The head of a four-way plug-in jumper insulates its copper and is the part by which it is pressed in and lifted out. Measured from the seat in the terminal housings, it holds two copper combs face to face, together 1.6 mm thick, with a spine 27.9 mm long from 1 to 6.8 mm up and four 3.9 mm wide prongs going down at 8 mm pitch; it stands in a slot 4 mm wide and 32 mm long, centred 0.2 mm to one side of the combs, and at the three joints between housings recesses about 5.6 mm wide, open from 4.7 mm up, let in a 5.5 × 0.8 mm screwdriver. Pulling the prongs out takes about 16 legs × 12 N × 0.3 friction = 58 N; the circuit is at 500 V in an indoor cabinet, touch protection is IP20 and flame class V-0, and 40,000 are needed a year, two per block.

Moulding PA6 V0 over both combs holds them together and insulates them in one step. The block is 30.6 × 3.6 × 10.5 mm, which leaves 0.2 mm a side across the slot and at least 0.5 mm at its ends. There is 1 mm of plastic on each face of the copper and 3.7 mm above it, so no live metal can be touched from the top.

The lifting force must pass from plastic to copper. Between the prongs the plastic closes under the spine in three bars, 4.1 mm wide and 1 mm high, each joined to both side walls. Their shear is 58 / (3 × 2 × 4.1 × 1) = 2.4 MPa.

Three notches on each long side take the screwdriver, at the joints where the housings are open. They are 5.7 mm wide and 1.6 mm high for the 5.5 × 0.8 mm blade, and 1 mm deep. They start 7.7 mm above the seat, 0.9 mm over the spine, so the blade meets plastic and not copper. With notches on both sides the head has no wrong way round.

CAD program (build123d, mm):

```python
"""Four way head. z = 0 is 12 mm below the seat, at the terminals' copper that the prongs plug into."""

from build123d import *

UP = (Align.CENTER, Align.CENTER, Align.MIN)
PITCH = 8
JUMPER_SEAT = 12
JUMPER_TOP = 22.5
COMB_T, PRONG_W, PRONG_SLIT, PRONG_TIP, SPINE = 0.8, 3.9, 0.8, -3.4, (13, 18.8)
HEAD_T, HEAD_INSET = 3.6, 0.7
PRY_W, PRY_DEPTH, PRY_H, PRY_AT = 5.7, 1, 1.6, 19.7


def both_ways(*points):
    """A symmetric outline from its right half."""
    return [*points, *[(-a, b) for a, b in reversed(points)]]


def comb_view(ways):
    """Split prongs, wider than the 3.6 mm holes in the terminals' copper, on one spine."""
    half, (under, top) = PRONG_W / 2, SPINE
    with BuildSketch() as view:
        with Locations((0, (top + under) / 2)):
            RectangleRounded((ways - 1) * PITCH + PRONG_W, top - under, 0.5)
        with GridLocations(PITCH, 0, ways, 1):
            Polygon(*both_ways((half - 0.55, PRONG_TIP), (half, PRONG_TIP + 2.5), (half, under + 1)), align=None)
            SlotOverall(2 * JUMPER_SEAT - 0.6, PRONG_SLIT, rotation=90, mode=Mode.SUBTRACT)
    return view.sketch


def make_comb(ways, layers=1):
    with BuildPart() as comb:
        with BuildSketch(Plane.XZ):
            add(comb_view(ways))
        extrude(amount=layers * COMB_T / 2, both=True)
    return comb.part


ways = 4

with BuildPart() as head:
    with Locations((0, 0, JUMPER_SEAT)):
        Box(ways * PITCH - 2 * HEAD_INSET, HEAD_T, JUMPER_TOP - JUMPER_SEAT, align=UP)
    fillet(head.edges().group_by(Axis.Z)[-1], 0.3)
    with Locations((0, 0, PRY_AT)), GridLocations(PITCH, HEAD_T, ways - 1, 2):  # notches for a screwdriver, at the housings' recesses
        Box(PRY_W, 2 * PRY_DEPTH, PRY_H, align=UP, mode=Mode.SUBTRACT)
    add(make_comb(ways, layers=2), mode=Mode.SUBTRACT)

result = head.part
```
